Connects a robot's wheel to its gearmotor shaft. 480 a year. All distances run outward from the motor's mounting face.

- Shaft: 8 mm diameter, ending at 22 mm, with a flat (7 mm over the flat) from 4 mm to the end.
- Motor screws: four heads 5.7 mm across on a 26 mm circle, reaching 4.9 mm.
- Wheel: two steel discs, 3.04 mm together, whose inner face lies at 36 mm. Centre bore 20 mm; four 6.6 mm holes for M6 on a 54 mm circle. The disc is flat out to 68 mm diameter, inside a rim barrel of 73 mm bore.
- Tyre: its side begins at 13.5 mm. The robot's wall ends at 2.3 mm. The wheel must come off the shaft with a straight hex driver through that gap.
- Loads: 1.4 N·m either way, 29 N radial at the wheel's middle, up to 28 N sideways at the tread, 76 mm from the axis, plus shocks from door sills.

The hub has to run true, drive through a flat and release through an 11 mm gap. All its main faces are round, so it is turned from 6061-T6 bar, then drilled and tapped in a jig, and anodised black.

The bore is 8 H7 and 17 mm deep, with a 6.5 mm hole beyond. The shoulder stops on the shaft's end, which fixes the wheel's position without measuring. An M5 set screw sits 4.5 mm from the inner end, on the shaft's flat. That is 9.5 mm from the motor face and 4 mm clear of the tyre, so the driver goes straight in.

The boss is 24 mm across, which gives the screw about 7 mm of thread. Its nose has a 1.5 mm chamfer to clear the motor's screw heads.

A 66 × 4 mm flange backs the disc almost to the end of its flat, and a 2 mm fillet joins it to the boss. A 19.6 mm spigot, 3 mm long, centres both discs.

CAD program (CadQuery, mm):

```python
"""Axle hub. z = 0 is the end toward the chassis. The bore is 8 H7 for the motor's shaft."""

import cadquery as cq

CLEAR = {2.5: 2.9, 3: 3.4, 4: 4.5, 6: 6.6}  # clearance holes
BOLT_CIRCLE = 54
BOLTS = 4
HUB_D, HUB_L, HUB_FLANGE_D, HUB_FLANGE_T, HUB_FILLET = 24, 31, 66, 4, 2
SPIGOT_D, SPIGOT_L = 19.6, 3
HUB_BORE_L, HUB_PILOT_D, HUB_CHAMFER = 17, 6.5, 0.5
HUB_NOSE = 1.5  # chamfer that clears the motor's screws
SET_SCREW_Z = 4.5  # 4 clear of the tyre, so that a straight driver reaches it beside the wall
SHAFT_D = 8
SET_SCREW_D = 5

c, back, top = HUB_CHAMFER, HUB_L - HUB_FLANGE_T, HUB_L + SPIGOT_L
bore, boss, flange, spigot, pilot = SHAFT_D / 2, HUB_D / 2, HUB_FLANGE_D / 2, SPIGOT_D / 2, HUB_PILOT_D / 2
section = [
    (bore + c, 0), (boss - HUB_NOSE, 0), (boss, HUB_NOSE), (boss, back), (flange - c, back), (flange, back + c), (flange, HUB_L - c), (flange - c, HUB_L),
    (spigot, HUB_L), (spigot, top - c), (spigot - c, top), (pilot, top), (pilot, HUB_BORE_L), (bore, HUB_BORE_L), (bore, c),
]
hub = (
    cq.Workplane("XZ")
    .polyline(section)
    .close()
    .revolve(360, (0, 0, 0), (0, 1, 0))
    .edges(cq.selectors.BoxSelector((-boss - 1, -boss - 1, back - 1), (boss + 1, boss + 1, back + 1), boundingbox=True))
    .fillet(HUB_FILLET)
)
hub = (
    hub.copyWorkplane(cq.Workplane("XY", origin=(0, 0, HUB_L)))
    .polarArray(BOLT_CIRCLE / 2, 45, 360, BOLTS)
    .hole(CLEAR[6], HUB_FLANGE_T)
)
set_screw = cq.Workplane("YZ", origin=(0, 0, SET_SCREW_Z)).circle(SET_SCREW_D / 2).extrude(HUB_D)

result = hub.cut(set_screw)
```
